- Two parallel shafts, 51 mm apart, must swing equally and in opposite directions, so that two arms close on a bag. A gear on each couples them.
- A mixer has two such pairs. All four gears should be one part: 160 a year.
- Shaft seat 21 mm, with a 6 x 6 x 14 mm key sunk 3.5 mm. The key starts 1 mm from the shaft's collar, against which the gear sits. The next bearing is 57 mm from the collar; a tube fills what the gear leaves.
- At mid-swing, seen from the front, the left key points 25° left of upright and the right key 25° right. The line from left to right shaft falls 29.1°. The arms must then match without adjustment.
- Swing ±30°, up to 60 times a minute. Torque 2.7 N m in use, 12.6 N m in a jam.
- Play at the arms' ends, 90 mm out: below 1 mm.
- Nearest fixed part: 36 mm from the shaft's axis. Greased, indoors.

Equal motion at 51 mm centres gives two like gears of 51 mm pitch diameter: module 1.5 with 34 teeth. They are 54 mm across, inside the 36 mm radius.

C45 is turned, broached and hobbed, then blackened. Hobbing on a keyed arbor puts one tooth on the keyway's centre line. The 29.1° between the shafts is 2.75 tooth pitches; with keys at 25° each way, a tooth of one gear then meets a gap of the other, and one part serves all four places.

In a jam the teeth carry 12.6 N m / 25.5 mm = 494 N. On a 12 mm face that is 494/(12 x 1.5 x 0.37) = 74 MPa at the root, low for C45. A 32 mm hub brings the length to 16 mm and covers the whole key.

Each tooth is cut 0.1 mm thinner than half the pitch. The pair then has 0.2 mm of play, or 0.7 mm at the arms' ends.

CAD program (CadQuery, mm):

```python
"""Gear. A tooth stands on the keyway's centre line: it is hobbed on a keyed arbor."""

from math import acos, cos, degrees, radians, sin, tan
import cadquery as cq

MODULE, TEETH, GEAR_WIDTH, GEAR_LENGTH, GEAR_HUB, BACKLASH = 1.5, 34, 12, 16, 32, 0.1
GEAR_CENTRES = MODULE * TEETH
GEAR_BORE = 21
SHAFT_KEY = (6, 3.5, 2.8, 14)
LEAD_IN = 0.5


def polar(r, angle):
    return (r * cos(radians(angle)), r * sin(radians(angle)))


def seat(body, face, diameter):
    """A fitting bore with its lead-in."""
    return body.faces(face).workplane(origin=(0, 0, 0)).cskHole(diameter, diameter + 2 * LEAD_IN, 90)


def keyway(bore, key, length):
    return cq.Workplane("XY").box(bore / 2 + key[2], key[0], length, centered=(False, True, False))


pitch, pressure = GEAR_CENTRES / 2, radians(20)
base, root, tip = pitch * cos(pressure), pitch - 1.25 * MODULE, pitch + MODULE
involute = lambda r: degrees(tan(acos(base / r)) - acos(base / r))
half = lambda r: 90 / TEETH - degrees(BACKLASH / 2 / pitch) + involute(pitch) - involute(max(r, base))
radii = [root, base + 0.3, pitch, (pitch + tip) / 2, tip]

profile = cq.Workplane("XY").moveTo(*polar(root, -half(root)))
for tooth in (k * 360 / TEETH for k in range(TEETH)):
    rising = [polar(r, tooth - half(r)) for r in radii]
    falling = [polar(r, tooth + half(r)) for r in reversed(radii)]
    profile = (
        profile.spline(rising[1:], includeCurrent=True)
        .radiusArc(falling[0], -tip)
        .spline(falling[1:], includeCurrent=True)
        .radiusArc(polar(root, tooth + 360 / TEETH - half(root)), -root)
    )

gear = profile.close().extrude(GEAR_WIDTH)
gear = gear.union(cq.Workplane("XY").circle(GEAR_HUB / 2).extrude(GEAR_LENGTH))
for face in ("<Z", ">Z"):
    gear = seat(gear, face, GEAR_BORE)
gear = gear.cut(keyway(GEAR_BORE, SHAFT_KEY, GEAR_LENGTH))

result = gear
```
